A small motor hangs output down over a thin plate and is joined to it through rubber grommets. Design the stop that catches the motor's case in a knock, before its output takes the full load.

Datum: the plate's top face, on the motor axis.

- Plate: 1 mm thick, with a 12.5 mm hole on the axis. The stop is fixed here and must not stand out below, where the motor's horn sits.
- Motor case: flat face 3.5 mm above the datum, 11.8 mm wide between 0.6 mm chamfers. It must land after 0.4 mm of travel.
- A 10 mm boss on the case hangs to 1.8 mm above the datum. A 9 mm hub runs from 1.5 mm above it down through the hole.
- Grommets leave you a radius of 8.2 mm.

The case turns over the stop without end and must not rub in normal running. Estimated knock: 220 N. Three a year.

Height follows from the gap: 3.5 less 0.4 gives 3.1 mm above the plate. A 10.8 mm bore clears the boss by 0.4 mm and the hub by 0.9 mm all round.

I turn the collar from polycarbonate, which is tough and easy to bond. It is faced to height in a second chucking, since that face sets the gap.

A 12.3 mm spigot, 1 mm long, centres it in the plate and ends flush below. The body is 14 mm across, so it rests on a ring 0.75 mm wide round the hole. That ring is the smallest bearing area, 31 mm², and 220 N on it gives 7 MPa, far below the plastic's yield of about 60 MPa. The body also stays 1.2 mm inside the room that the grommets leave.

The part in build123d (millimetres):

```python
"""Stop collar."""

from build123d import *

LEAD = 0.3  # lead-in chamfer on the spigot's end
FLOOR_Z = -45.5
FLOOR_T = 1  # thickness of the plate, and length of the spigot
STOP_D = 14
STOP_SPIGOT = 12.3
STOP_GAP = 0.4
LUG_T = 2
LUG_DROP = 5
SERVO_BOSS_D = 10
DECK_Z = -18
LOWER_T = 3  # thickness of the deck that the motor hangs from
UNDER_Z = DECK_Z - LOWER_T
HANGER_L = 14
YAW_SERVO_Z = UNDER_Z - HANGER_L - LUG_T - LUG_DROP
STOP_H = YAW_SERVO_Z - STOP_GAP - FLOOR_Z
STOP_BORE = SERVO_BOSS_D + 2 * STOP_GAP
BASE = (Align.CENTER, Align.CENTER, Align.MIN)
HUNG = (Align.CENTER, Align.CENTER, Align.MAX)


def rims(part, d, *heights):
    """The round edges of diameter d centred at these heights."""
    return [e for e in part.edges().filter_by(GeomType.CIRCLE) if abs(2 * e.radius - d) < 1e-3 and any(abs(e.arc_center.Z - z) < 1e-3 for z in heights)]


with BuildPart() as collar:
    Cylinder(STOP_D / 2, STOP_H, align=BASE)
    Cylinder(STOP_SPIGOT / 2, FLOOR_T, align=HUNG)
    Hole(STOP_BORE / 2)
    chamfer(rims(collar, STOP_SPIGOT, -FLOOR_T), LEAD)

result = collar.part
```
